This is the removable carrier for the oil-absorbing pad in a skimmer's bin; 20 a year.

Heights are from the bin's inner floor, widths from the centreline. The carrier is lowered by hand into two vertical grooves, 6 mm wide, whose bottoms lie 204.5 each side and whose lips reach in to 189.5. It rests on the floor, which curves up from 198 outward. Behind it is a partition 610 high, with openings 360 wide from height 35 to 405 and from 430 to 580.

The pad is 370 x 150 x 24 mm, centred at height 339, with the water surface near 335. Four M4 clinch studs, at 150 each side and 50 above and below the pad's middle, hold it and need 4 mm holes. Oil must meet the pad while 5 l/s of water passes below it, at a few millimetres of head. The dry pad weighs 105 g and must not float the carrier. Sea water.

One sheet can be slide, pad support and water passage: 5052 aluminium, 2.28 mm thick, laser cut and bent once.

It is 404 mm wide, which leaves 2.5 mm a side in the grooves, and 610 mm high. The bottom corners are cut off by 15 x 40 mm; they clear the curved floor and find the grooves.

There are 20 square panes of 58 mm, in four columns and five rows. The two upper rows lie behind the pad and let it breathe. The twelve below stay open, 0.04 m² in all. At 5 l/s the water moves at 0.12 m/s and loses about 2 mm of head.

The dry pad, immersed to about half its height, lifts some 0.5 kg. The sheet weighs 1.1 kg and stays down.

The top is bent forward by 22 mm, which stiffens the edge and makes the grip: the fingers that draw the carrier out hook under it, which leaves them almost 20 mm. The sheet below it has no slot for them. A 120 x 35 mm slot with its top at height 587.5 would reach 7.5 mm above the end of the opening behind it, at 580, and the partition stands less than 4 mm behind the sheet. Fingers put through such a slot would catch under the partition, and could be pinched there as the carrier rises.

CAD program (CadQuery, mm):

```python
"""Filter frame. Holds the pad across the waterline, where the oil gathers; the water dives under it through twelve open panes, 0.04 m2, which cost 5 l/s about 2 mm of head.

It stands on the bin's floor, outweighs the lift of a dry pad, and is drawn out by its flange; in a slot below that, fingers would catch under the bulkhead. Heights here count from the bin's underside, 5 below its inner floor."""

import cadquery as cq

STOUT = 2.28
BIN_WALL = 5
BULKHEAD_TOP = 615
FILTER_HALF = 202
FILTER_GRIP = 22
FILTER_LEAD = (15, 40)
PAD_Z = 344
FILTER_SCREWS, FILTER_PANE, FILTER_PITCH, FILTER_PANES_Z = (150, 50), 58, 66, 245
SIDES = (1, -1)


def bent_section(t):
    """A strip of thickness t, upright with a flange at its top, bent with an inside radius of 1.5 t."""
    inside, outside = 1.5 * t, 2.5 * t
    return (
        cq.Workplane("YZ")
        .moveTo(0, BIN_WALL)
        .lineTo(0, BULKHEAD_TOP - outside)
        .tangentArcPoint((-outside, outside))
        .lineTo(-FILTER_GRIP, BULKHEAD_TOP)
        .lineTo(-FILTER_GRIP, BULKHEAD_TOP - t)
        .lineTo(-outside, BULKHEAD_TOP - t)
        .tangentArcPoint((inside, -inside))
        .lineTo(-t, BIN_WALL)
        .close()
    )


FILTER_SPOTS = [(s * FILTER_SCREWS[0], PAD_Z + t * FILTER_SCREWS[1]) for s in SIDES for t in SIDES]

panes = (
    cq.Workplane("XZ", origin=(0, 0, FILTER_PANES_Z))
    .rarray(FILTER_PITCH, FILTER_PITCH, 4, 5)
    .rect(FILTER_PANE, FILTER_PANE)
    .extrude(STOUT)
    .edges("|Y")
    .fillet(5)
)
screw_holes = cq.Workplane("XZ").pushPoints(FILTER_SPOTS).circle(4 / 2).extrude(STOUT)

wide, high = FILTER_LEAD
lead = (
    cq.Workplane("XZ")
    .polyline([(FILTER_HALF - wide, BIN_WALL), (FILTER_HALF, BIN_WALL), (FILTER_HALF, BIN_WALL + high)])
    .close()
    .extrude(STOUT)
)

frame = (
    bent_section(STOUT)
    .extrude(FILTER_HALF, both=True)
    .cut(panes)
    .cut(screw_holes)
    .cut(lead)
    .cut(lead.mirror("YZ"))
)

result = frame
```
